Design the air inlet of a centrifugal fan, from its front ring to the eye of the wheel. It passes 0.18 m³/s of outdoor air with some spray mist in it.

All depths are from the ring's front face, going inward. The ring is 490 mm outside and 440 mm inside, with six M6 threads on a 456 mm circle. The wheel's eye is a 158 mm hole in a 3 mm plate whose outer face is 139 mm deep. The wheel turns at 3,000 rpm and must never be touched, yet little air may leak back round the inlet. The blades begin 82 mm from the axis. The head of the hub's screw is 138 mm deep.

A flat finger grille, 246 mm across and 2 mm thick, has to lie inside your part, at least 20 mm from anything that turns.

Quantity: 30 a year.

A smooth round funnel at 30 a year is a job for spinning: one mandrel set, no press tool. I use 2 mm aluminium 5052, which spins well and needs no paint in the mist.

The inner end measures 154 mm outside, so it enters the 158 mm eye with 2 mm all round. That is enough for run-out and small enough to limit the leak. The bell is 145 mm deep, so it dips 6 mm past the plate's outer face and the gap lies inside the eye. At 77 mm radius it stays clear of the blades.

The grille needs a seat well away from the wheel, so the bell narrows twice: from the flange to 256 mm, then from a flat ledge to a 150 mm throat. The grille lies on the ledge, 58 mm from the hub's screw. Both inlet edges are rounded by 42 mm on the air side, so that the flow follows the wall. The 490 mm flange matches the ring, and its six 6.6 mm holes are drilled after spinning.

The part in build123d (millimetres):

```python
"""Inlet bell. z = 0 is the end that dips into the impeller's eye. It narrows twice; the ledge between carries the finger guard."""

import math
from build123d import *

BASE = (Align.CENTER, Align.CENTER, Align.MIN)
CLEAR = {3: 3.4, 4: 4.5, 5: 5.5, 6: 6.6, 8: 9, 10: 11, 12: 13.5}  # clearance holes
GUARD_D = 490
RING_PCD = 456
RING_SCREWS = 6
BELL_T, BELL_STEP, BELL_MOUTH, BELL_R = 2, 82, 256, 40
BELL_DEPTH, BELL_THROAT, BELL_LIP = 145, 150, 5  # depth from the ring's front face, throat's inside diameter, and the lip turned inward at its end


def polar(radius, angle, centre=(0, 0)):
    return (centre[0] + radius * math.cos(math.radians(angle)), centre[1] + radius * math.sin(math.radians(angle)))


def circle_of(diameter, count, start=0):
    return [polar(diameter / 2, start + 360 * k / count) for k in range(count)]


def outline(corners, radius=0):
    """A polygon; a corner (x, y, r) is rounded by r, the others by radius."""
    if sum(a[0] * b[1] - a[1] * b[0] for a, b in zip(corners, [*corners[1:], corners[0]])) < 0:
        corners = corners[::-1]
    face = Face(Wire.make_polygon([c[:2] for c in corners]))
    for c in corners:
        if r := c[2] if len(c) > 2 else radius:
            face = face.fillet_2d(r, [face.vertices().sort_by_distance((c[0], c[1], 0))[0]])
    return face


def turned(profile, mode=Mode.ADD):
    """Revolves (radius, z) corners about z."""
    revolve(Plane.XZ * outline(profile), Axis.Z, mode=mode)


def holes(d, points, start=-50, end=50):
    with Locations([(*p, start) for p in points]):
        Cylinder(d / 2, end - start, align=BASE, mode=Mode.SUBTRACT)


RING_HOLES = circle_of(RING_PCD, RING_SCREWS, 3)

throat, mouth, ledge, face = BELL_THROAT / 2, BELL_MOUTH / 2, BELL_DEPTH - BELL_STEP, BELL_DEPTH
inside = [(throat - BELL_LIP, BELL_T), (throat, BELL_T, 2 * BELL_T), (throat, ledge + BELL_T, BELL_R + BELL_T), (mouth, ledge + BELL_T, 2 * BELL_T),
          (mouth, face + BELL_T, BELL_R + BELL_T), (GUARD_D / 2, face + BELL_T)]
outside = [(GUARD_D / 2, face), (mouth + BELL_T, face, BELL_R), (mouth + BELL_T, ledge, 3 * BELL_T), (throat + BELL_T, ledge, BELL_R),
           (throat + BELL_T, 0, 3 * BELL_T), (throat - BELL_LIP, 0)]
with BuildPart() as bell:
    turned(inside + outside)
    holes(CLEAR[6], RING_HOLES, 0, 2 * face)

result = bell.part
```
